In a drone's camera gimbal an arch rolls between two upright plates, and this is the rear one, 100 a year; it takes half of a 130 N pull in a hard landing, and 125 N at the teeth of the roll servo's pinion. From the arch's centre, y sideways and z up in mm, roller axles with M3 threaded ends meet it at (±81.2, 125) and (±30, 96.4), and threaded bars at (±42, 173), under a flat plate at z 178. The servo goes in from behind with its shaft at (4.1, 156), its 40.4 x 20 body centred at y -6 and its ears' holes 49.5 by 10 apart; a potentiometer with a 9.5 mm threaded neck sits at (33.8, 152.3), and a circuit board's plugs pass through the top 4 mm, up to 25 each side.

The loads run along the plate's own plane, where even thin sheet is stiff, and every interface is a hole or an opening. Only the pinion's load also bends the sheet, since its teeth run 16.5 mm in front of it: 125 N x 16.5 mm is 2.1 N m, which between the servo's ears and the bars makes about 30 MPa, a ninth of the metal's yield strength. So it is one flat piece of 2 mm 6061-T6, cut by laser, which places servo, potentiometer and axles in a single cut. That matters, since both pinions run on the same toothed arch.

The outline starts 106 mm wide under the top plate, spreads to take the outer axles, and returns under the inner ones. Six 3.4 mm holes take the screws of axles and bars. The servo's opening is 40.9 x 20.5 mm, a quarter of a millimetre clear all round. The opening places the servo, and its four M3 screws only clamp it, since they have 0.9 mm of play each way in the plate's 3.4 mm holes and the ears' 4.4 mm ones. So the pinion's mesh is set within that quarter of a millimetre before the screws are tightened. The potentiometer's hole is 9.7 mm.

A notch in the top edge, 54 mm wide and 5 mm deep, lets the board's plugs through. Windows between the fixings take out metal and leave struts from the axles to the bars, and a curved slot lightens the lower edge.

The part in CadQuery (millimetres):

```python
"""Rear carriage plate, drawn flat about the arch's centre: x is the brief's y, y is its z, and z runs to the rear."""

import math
import cadquery as cq

SHEET = 2
M3_CLEAR = 3.4
STEER_POST = 4
DAMPER_H = 14
SHELF_Z = -131
ARCH_Z = -293
ARCH_IN = 108
ARCH_OUT = 142
ROLLER_D = 14
OUTER_ROLLER, INNER_ROLLER = 33, 17.3  # degrees from the top
BRIDGE = 10
BRIDGE_Y = 42
MODULE = 1
SECTOR_TEETH = 288
PINION_TEETH = 24
SERVO_ANGLE, POT_ANGLE = 1.5, 12.5
SERVO = (40.4, 20)
SERVO_AXIS = 10.1
SERVO_HOLES = [(x, y) for x in (-34.85, 14.65) for y in (-5, 5)]


def polar(r, degrees):
    return r * math.cos(math.radians(degrees)), r * math.sin(math.radians(degrees))


def from_top(r, degrees):
    return polar(r, 90 - degrees)


SIDES = (-1, 1)
CRADLE_Z = SHELF_Z + SHEET + DAMPER_H
AXLES = [from_top(r, side * a) for r, a in ((ARCH_OUT + ROLLER_D / 2, OUTER_ROLLER), (ARCH_IN - ROLLER_D / 2, INNER_ROLLER)) for side in SIDES]
BRIDGES = [(side * BRIDGE_Y, CRADLE_Z - BRIDGE / 2 - ARCH_Z) for side in SIDES]
MESH = MODULE * (SECTOR_TEETH + PINION_TEETH) / 2
SERVO_AT, POT_AT = from_top(MESH, SERVO_ANGLE), from_top(MESH, POT_ANGLE)
CARRIAGE_EDGE = [(AXLES[1][0] + 9.5, AXLES[1][1] - 2), (AXLES[3][0] + 1, AXLES[3][1] - 7.5)]  # its lower right edge, from the outer end


def outline(points, radius):
    """A polygon with rounded corners, as thick as the sheet."""
    return cq.Workplane("XY").polyline(points).close().extrude(SHEET).edges("|Z").fillet(radius)


def servo_holes(at):
    return [(at[0] + x, at[1] + y) for x, y in SERVO_HOLES]


def mirrored(points):
    return [(-y, z) for y, z in points]


top, inner = CRADLE_Z - ARCH_Z, AXLES[3]
half = [(53, top), *CARRIAGE_EDGE, (inner[0] - 9, inner[1] - 1.5)]

plate = outline([*half, (0, inner[1] + 0.5), *mirrored(half[::-1])], 6.5)
for window in ([(48, 164), (53, 164), (76, 131), (70, 128), (48, 139)], [(18, 135), (44, 131), (68, 120), (47, 108)]):
    plate = plate.cut(outline(window, 2)).cut(outline(mirrored(window), 2))
plate = plate.cut(outline([(0, 135), (-30, 111), (0, 114), (30, 111)], 2))

# the board's plugs
plugs = cq.Workplane("XY").center(0, top).rect(54, 2 * (STEER_POST + 1)).extrude(SHEET).edges("|Z").fillet(2)
plate = plate.cut(plugs)

# the middle slot, along an arc
slot_in, slot_out = 103.5 - 7 / 2, 103.5 + 7 / 2
slot = (
    cq.Workplane("XY")
    .moveTo(*polar(slot_in, 80))
    .threePointArc(polar(slot_in, 90), polar(slot_in, 100))
    .tangentArcPoint(polar(slot_out, 100), relative=False)
    .threePointArc(polar(slot_out, 90), polar(slot_out, 80))
    .tangentArcPoint(polar(slot_in, 80), relative=False)
    .close()
    .extrude(SHEET)
)
plate = plate.cut(slot)

result = (
    plate.faces(">Z")
    .workplane(origin=(0, 0, 0))
    .pushPoints([*AXLES, *BRIDGES, *servo_holes(SERVO_AT)])
    .hole(M3_CLEAR)
    .pushPoints([POT_AT])
    .hole(2 * 4.85)
    .pushPoints([(SERVO_AT[0] + SERVO_AXIS - SERVO[0] / 2, SERVO_AT[1])])
    .rect(SERVO[0] + 0.5, SERVO[1] + 0.5)
    .cutThruAll()
)
```
